For trim we need about 35 g more lift, high up and near the stern. There is a free spot on top of the hull tube, just ahead of its rear flange. The tube's radius is 92.1 mm and the flange's is 114.3. Nothing should stand higher than the flange, where it would catch ropes.

A hold-down strap ends 35 ahead of the flange. Two nuts on 18 mm washers sit against the flange's front face, 52.5 either side of the top centre line. Leave them free. The tube is acrylic, so no screws and no hard edges. One is needed, for use down to 5 m.

The gap between tube and flange is only 22 mm high, so the lift has to come from width and length.

I use a block of rigid closed-cell PVC foam, 72 wide and 25 along the tube. Its underside follows the tube's radius and its top follows the flange's, so it glues down over its whole area and stands no higher than the flange. That is about 41 cm³, or roughly 38 g of lift at the surface, with the foam's own 3 g already taken off.

Soft foam won't do at 5 m: the water's 0.5 bar can squeeze it to two thirds of its volume, which leaves about 26 g, 9 short. So I choose the cross-linked PVC foam that boatbuilders use as a core, in its 80 kg/m³ grade. It takes over 10 bar to crush, so 0.5 bar costs it less than 1% of its volume, and it still lifts about 37 g at 5 m.

It sits against the flange and leaves 10 to the strap. It is set 4 to port and stays 3.5 clear of the nearer washer.

Both curves lie in one flat outline, so a bandsaw cuts the piece from 25 mm sheet. Keep it off the laser: PVC gives off hydrogen chloride when it burns. Even firm foam is far softer than acrylic and can't scratch it.

CAD program (CadQuery, mm):

```python
"""Hull pad, of rigid PVC foam, 80 kg/m3. The origin lies on the tube's axis, 25 ahead of the flange's front face; x points to starboard, y up and z aft, to the flange."""

import cadquery as cq

BAR = 25.4
TUBE_D = 184.15
FLANGE_D = 9 * BAR
HULL_PAD, HULL_PAD_Y = (72, 25), -4

sector = cq.Workplane("XY", origin=(HULL_PAD_Y, 0, 0)).box(
    HULL_PAD[0], FLANGE_D, HULL_PAD[1], centered=(True, False, False)
)

pad = (
    cq.Workplane("XY")
    .circle(FLANGE_D / 2)
    .circle(TUBE_D / 2)
    .extrude(HULL_PAD[1])
    .intersect(sector)
)

result = pad
```
